- Label-side half of a cable plug's shielding body; 150,000 a year.
- Datum, mm: rear face x 0, centreline y 0, heat-sink face z 0.
- Cage: body 22.58 wide, top z 9.5 (up to 11.1 behind x 34.4), stops x 91. Two sprung flaps, 0.9 deep, push forward at x 46.43 with 125 N together; they must let go beyond y ±10.8.
- Other half: joint z 3, and z 2.2 ahead of x 87.4; it rises to z 4.35 at x 46.4 to 50.2 (latch) and to z 4.2 at x 81 to 87.4 (key). Inside, it also stands up to z 5.8 round the cable, 11.2 wide, x 0 to 13.8; to z 4.55 under the springs, 2.0 wide, x 9.6 to 19.7; and to z 4.8 under the card's rim, 20.7 wide, x 69 to 90. M2 screws at (6.5, ±7.6) and (57, ±8.2), ending at z 7.1.
- Card: 20.4 x 1.0, x 69 to 99.9, top z 5.9, edge notches R1 at x 84.
- Cable axis z 5.8: 9.0 ring, x 4.3 to 9.3, pulled rearward with 90 N; 8.0 braid behind it and on to x 12.8. Foam gasket on the braid, 10.0 before it is squeezed, x 9.6 to 12.6. Strain relief: 9.2 neck to x 2.8, with a flange 13.0 x 5.4, x 1.3 to 3.
- Release arms: 0.3 x 5.3 (2.6 ahead of x 45.6), y ±11.1 (±10.4 behind x 6), z 5.8, inner faces y ±10.05 at the flaps; lugs to z 9.9, x 3.8 to 17.6; stroke 2.2, overpull 90 N.
- Springs: 2.2 diameter, y ±8.65, x 9.4 to 19.4, where they push on the arms' fingers, 0.3 x 1.5, which reach in to y ±7.6.

The part needs thin walls, many seats and a conductive skin, so it is die-cast in zinc and plated with nickel on copper. The roof over the card is 0.9 mm thick, and 0.75 mm under the label's recess.

The latch faces are square out to y 10.8, so a pull cannot cam the flaps out. A 30 degree bevel beyond lets them go. If this half takes the whole load, its lands see 62.5 / (0.41 × 1.35) = 113 MPa, about half of yield.

The card is pressed on two 5 degree cones that fill its notches, and rests on four ribs 0.2 mm high. These fix its position without screws. A step from 8.1 to 9.3 mm bore catches the cable's ring. Notches above the side channels stop the arms' lugs at both ends of the stroke.

Four holes are drilled 1.6 mm across and tapped 4.7 mm deep, which gives the screws 4.1 mm of thread. Every cored recess but the label's opens towards the joint, so the die needs no slides.

CAD program (CadQuery, mm):

```python
"""Upper shell."""

from math import atan, degrees, radians, tan
import cadquery as cq

LENGTH, WIDTH, HEIGHT = 100.4, 22.58, 9.5  # OSFP MSA, module for a riding heat sink
STOP_X = 91  # OSFP forward stop
BLOCK_X, BLOCK_H = 18.8, 11.1  # rear block; an OSFP cage takes the front 66 of the plug, and its fingers bear on the plated shells there
TONGUE_X, TONGUE_W, TONGUE_T = 99.9, 17, 1.2
LIP_Z = 2.2
DOT_D = 1.2
TONGUE_DOT = (98.3, 6)
SEAM = 3
KEY_X, KEY_END, KEY_Z = 81, 87.4, 4.2
LABEL_X = 67
LABEL_L = 26
LABEL_W = 17
LABEL_DEPTH = 0.15
EDGE_R = 0.4
OUT_DRAFT, IN_DRAFT = 0.5, 1.5
WALL = 0.9
PLAY = 0.1
REGISTER = 0.05
ROOF = HEIGHT - WALL
BAY_X, BAY_END, BAY_W, THROAT_W = 22.5, 88.8, 18.2, 12.6  # room for pairs and card
MOUTH_X, MOUTH_W, TRACKS_W, TRACK_GAP = 90, 20.8, 18.6, 0.3  # bulkhead behind the host's connector
CRADLE_X, CRADLE_W = 13.8, 11.2
SCREWS = [(x, side * y) for x, y in ((6.5, 7.6), (57, 8.2)) for side in (1, -1)]
SCREW_D = 2
TAP_DRILL = 1.6
TAP_DEPTH = 4.7
DRILL_DEPTH = 5.3
THREAD_BOSS_R = 2.2
AXIS = 5.8  # height of the cable, the springs and the middle of the arms
STROKE, SLIDE_PLAY, LEAD_IN = 2.2, 0.15, 0.6  # until the shells close, the slider can stand the lead-in ahead of home
STRIP = 0.3
BEND_R = 1.2
LATCH_X = STOP_X - 44.57
LATCH_DEPTH = 0.9
CATCH_Y, LET_GO = 10.8, 30
SHOULDER_END, NOTCH_L = LATCH_X + 3.8, 2
ARM_Y = 11.1
DIP_Y = WIDTH / 2 - LATCH_DEPTH - STRIP / 2
JOG_X = 6
JOG_END = 7.6
TIP_H = 2.6
DIP_X, DIP_END, ARM_END, TIP_X = (LATCH_X + x for x in (-8, -5, -0.8, 2.6))
ARM_LEAD_W, ARM_LEAD_H = 0.3, 1  # lead-in on the pockets' floors, which spreads the arms as the shells close
LUG_X, LUG_END, LUG_Z = 3.8, 17.6, 9.9
FINGER_X = 19.4
FINGER_H = 1.5
WINDOW_END = 21.2
SPRING_X = 9.4
SPRING_D = 2.2
SPRING_Y = ARM_Y - STRIP / 2 - BEND_R - SPRING_D / 2
TAB_W = 22.8
TOE_T = 1.3
CORE_END = 14.8
NECK_D, FLANGE_X, FLANGE_END, FLANGE_W, FLANGE_H = 9.2, 1.3, 3, 13, 5.4
SUPPORT_L = 8.5
SPREAD_D = 8
FERRULE_X = 4.3
SEAT_D = 9.3
BRAID_END = FERRULE_X + SUPPORT_L
CARD_W = 20.4
CARD_T = 1
CARD_Z = 4.9
CARD_X, CARD_NOTCH_X, CARD_NOTCH_R = 69, 84, 1
REST_XS, REST_Y, WEDGE = (72, 87.5), 9.75, 0.04  # the card, ordered 0.97 to 1.05 thick, is pressed on the upper shell's cones until it rests on four ribs
SIDES = (1, -1)


def span(x0, x1, width, z, height, radius=EDGE_R, y=0, taper=0):
    """A prism on a rounded rectangle from x0 to x1, starting at z; a pair of them if y is given."""
    outline = cq.Sketch().rect(x1 - x0, width).vertices().fillet(radius)
    prism = cq.Workplane("XY", origin=((x0 + x1) / 2, y, z)).placeSketch(outline).extrude(height, taper=taper)
    return prism.mirror("XZ", union=True) if y else prism


def side_pockets(points, top):
    """Pockets in both sides, from the seam up to this height."""
    pocket = cq.Workplane("XY", origin=(0, 0, SEAM)).polyline(points).close().extrude(top - SEAM, taper=OUT_DRAFT)
    return pocket.mirror("XZ", union=True)


def symmetric(half):
    return half + [(x, -y) for x, y in reversed(half)]


def seam_line(gap=0):
    """Where the shells meet, with the latch shoulder and the key; gap is their play."""
    shoulder = AXIS - TIP_H / 2 - SLIDE_PLAY + gap
    return [(LATCH_X - 0.05 - gap, SEAM), (LATCH_X - gap, shoulder), (SHOULDER_END - 0.2 + gap, shoulder), (SHOULDER_END + gap, SEAM),
            (KEY_X - gap, SEAM), (KEY_X + 0.6 - gap, KEY_Z + gap), (KEY_END - 0.1 + gap, KEY_Z + gap), (KEY_END + gap, LIP_Z),
            (LENGTH + 1, LIP_Z)]


def let_go(y):
    """The bevel of the latch shoulder, out to this y."""
    return [(LATCH_X, CATCH_Y), (LATCH_X + (y - CATCH_Y) / tan(radians(LET_GO)), y)]


def bay(mouth, bottom, boss):
    """The room for pairs and card, cored into a shell from the height of its mouth to that of its bottom."""
    outline = symmetric([(CRADLE_X, -THROAT_W / 2), (BAY_X, -THROAT_W / 2), (BAY_X, -BAY_W / 2), (BAY_END, -BAY_W / 2)])
    throat = cq.selectors.BoxSelector((BAY_X - 0.1, -THROAT_W / 2 - 0.1, -1), (BAY_X + 0.1, THROAT_W / 2 + 0.1, 1))
    x, y = SCREWS[2]
    bosses = cq.selectors.BoxSelector((x - 2 * boss, -BAY_W, -1), (x + 2 * boss, BAY_W, 1))
    plan = (
        cq.Sketch()
        .polygon([*outline, outline[0]])
        .vertices(throat).fillet(0.6).reset()
        .vertices("<X or >X or <Y or >Y").fillet(1).reset()
        .push([cq.Location((x, side * y, 0), (0, 0, 1), side * 90) for side in SIDES])
        .circle(boss, mode="s").reset()
        .vertices(bosses).fillet(0.8).reset()
    )
    return (
        cq.Workplane("XY", origin=(0, 0, mouth))
        .placeSketch(plan)
        .extrude(bottom - mouth, taper=IN_DRAFT)
        .faces(">Z").edges().fillet(EDGE_R)
    )


def cable_seat():
    """Seats for the strain relief's neck, and for ferrule and gasket; the shoulder between them takes the cable's pull."""
    neck, braid, seat = NECK_D / 2, SPREAD_D / 2 + REGISTER, SEAT_D / 2
    return (
        cq.Workplane("XY", origin=(0, 0, AXIS))
        .polyline([(-1, 0), (-1, neck), (FLANGE_END + 0.1, neck), (FLANGE_END + 0.15, braid), (FERRULE_X - 0.05, braid),
                   (FERRULE_X, seat), (BRAID_END, seat), (BRAID_END + 0.05, braid), (CORE_END + 0.5, braid), (CORE_END + 0.7, 0)])
        .close()
        .revolve(360, (0, 0, 0), (1, 0, 0))
    )


half, wide = WIDTH / 2, WIDTH / 2 + 1
channel, pocket = ARM_Y - STRIP / 2 - SLIDE_PLAY, DIP_Y - STRIP / 2 - PLAY  # the pocket's floor backs the tips under the flaps
tail, slot = TAB_W / 2 - TOE_T - 2.5 * PLAY, CARD_Z + CARD_T + 2 * PLAY

outline = symmetric([(0, -half), (STOP_X, -half), (STOP_X, -TONGUE_W / 2), (TONGUE_X, -TONGUE_W / 2)])
plan = (
    cq.Sketch()
    .polygon([*outline, outline[0]])
    .vertices("not (<Y or >Y)").fillet(1).reset()
    .vertices("<Y or >Y").fillet(0.55).reset()
)
shell = cq.Workplane("XY", origin=(0, 0, BLOCK_H)).placeSketch(plan).extrude(LIP_Z - 0.2 - BLOCK_H, taper=OUT_DRAFT)
shell = shell.cut(
    cq.Workplane("XZ")
    .polyline([(BLOCK_X, HEIGHT), (LENGTH, HEIGHT), (LENGTH, BLOCK_H + 1), (BLOCK_X - 0.4, BLOCK_H + 1)])
    .close()
    .extrude(wide, both=True)
)
block_top, top = shell.faces(">Z"), shell.faces("|Z").faces(">Z[-2]")
shell = shell.newObject(block_top.edges().vals() + top.edges("not <X").vals()).fillet(EDGE_R)
shell = shell.cut(
    cq.Workplane("XZ")
    .polyline([(-1, 0), (-1, SEAM), *seam_line(REGISTER), (LENGTH + 1, 0)])
    .close()
    .extrude(wide, both=True)
)
shell = shell.cut(span(LABEL_X - LABEL_L / 2 - 0.3, LABEL_X + LABEL_L / 2 + 0.3, LABEL_W + 0.6, HEIGHT - LABEL_DEPTH, LABEL_DEPTH, 1.3))

# bay, mouth and the card's seat: two cones wedge in its notches, and four ribs set its height
shell = (
    shell.cut(bay(LIP_Z, ROOF, THREAD_BOSS_R))
    .cut(span(MOUTH_X, LENGTH + 1, MOUTH_W, LIP_Z, HEIGHT - TONGUE_T - LIP_Z, taper=IN_DRAFT))
    .cut(span(CRADLE_X + 0.7, BLOCK_X - 1.2, THROAT_W - 1.4, ROOF - 1, BLOCK_H - ROOF, 1, taper=IN_DRAFT))
    .cut(span(CARD_X - 0.5, LENGTH, MOUTH_W, LIP_Z, slot - LIP_Z, taper=IN_DRAFT))
    .cut(span(BAY_END - 2, STOP_X, TRACKS_W, slot, TRACK_GAP, taper=IN_DRAFT))
)
shell = shell.union(
    cq.Workplane("XY", origin=(0, 0, slot))
    .pushPoints([(CARD_NOTCH_X, side * CARD_W / 2) for side in SIDES])
    .circle(CARD_NOTCH_R + WEDGE)
    .extrude(-CARD_T, taper=5)
)
for x in REST_XS:
    shell = shell.union(span(x - 0.8, x + 0.8, 0.7, slot, -2 * PLAY, 0.3, y=REST_Y, taper=30))

# side channels with the latch pockets, which leave the arms room for their stroke
shell = shell.cut(side_pockets(
    [(-1, wide), (-1, tail), (JOG_END, tail), (JOG_END + 1, channel), (DIP_X - STROKE - 0.3, channel), (DIP_END - STROKE - 0.3, pocket),
     (LATCH_X, pocket), *let_go(wide)], ROOF))
for x0, x1, floor, z in ((LATCH_X - NOTCH_L, LATCH_X, half - LATCH_DEPTH, HEIGHT + PLAY),  # notch at the latch shoulder
                         (ARM_END, TIP_X + LEAD_IN + PLAY, pocket, AXIS + TIP_H / 2 + SLIDE_PLAY),  # slot for the release tip
                         (LUG_X - STROKE - 0.05, JOG_END + LEAD_IN, tail, LUG_Z + SLIDE_PLAY),  # the lug's rear stop
                         (JOG_X, LUG_END + 0.05, channel, LUG_Z + SLIDE_PLAY)):  # and its front stop
    shell = shell.cut(side_pockets([(x0, wide), (x0, floor), (x1, floor), (x1, wide)], z))
shell = shell.cut(span(DIP_END - STROKE, LATCH_X + 1, 2, SEAM, ARM_LEAD_H + PLAY, y=pocket - ARM_LEAD_W + 1,
                       taper=degrees(atan(ARM_LEAD_W / ARM_LEAD_H))))

# spring troughs: the front wall seats the spring until the finger rides in over its 45 degree lead-in and takes it
wall, foot, gap = FINGER_X + STRIP + PLAY, AXIS - SPRING_D / 4, LEAD_IN + 2 * PLAY
trough = (
    cq.Workplane("XY", origin=(SPRING_X - PLAY, SPRING_Y, SEAM))
    .rect(wall + gap - SPRING_X, SPRING_D + 4 * PLAY, centered=(False, True))
    .extrude(AXIS + SPRING_D / 2 + SLIDE_PLAY - SEAM, taper=IN_DRAFT)
    .faces(">Z").edges("|X").fillet(EDGE_R)
)
shell = shell.cut(trough.mirror("XZ", union=True))
front = (
    cq.Workplane("XZ", origin=(0, SPRING_Y, 0))
    .polyline([(wall - 0.07, ROOF), (wall, foot), (wall + gap, foot - gap), (wall + gap, ROOF)])
    .close()
    .extrude(SPRING_D / 2 + 3 * PLAY, both=True)
)
shell = shell.union(front.mirror("XZ", union=True))
shell = shell.cut(span(FINGER_X - STROKE - 0.4, WINDOW_END + LEAD_IN + PLAY, 4, SEAM, AXIS + FINGER_H / 2 + SLIDE_PLAY - SEAM,
                       y=SPRING_Y + SPRING_D / 2 - 0.25 + 2, taper=IN_DRAFT))

# cable anchor
shell = (
    shell.cut(span(-1, CRADLE_X + 2, CRADLE_W + 2 * REGISTER, SEAM, AXIS + SLIDE_PLAY - SEAM, taper=IN_DRAFT))
    .cut(cable_seat())
    .cut(span(FLANGE_X - 0.2, FLANGE_END + 0.2, FLANGE_W + 1.2, SEAM, AXIS + FLANGE_H / 2 + PLAY - SEAM, taper=IN_DRAFT))  # keys the strain relief against twist
)

shell = shell.cut(
    cq.Workplane("XY")
    .pushPoints([(TONGUE_DOT[0], side * TONGUE_DOT[1]) for side in SIDES])
    .circle(DOT_D / 2)
    .extrude(BLOCK_H)
)
for diameter, depth in ((SCREW_D, TAP_DEPTH), (TAP_DRILL, DRILL_DEPTH)):
    shell = shell.cut(cq.Workplane("XY", origin=(0, 0, SEAM)).pushPoints(SCREWS).circle(diameter / 2).extrude(depth))

result = shell
```
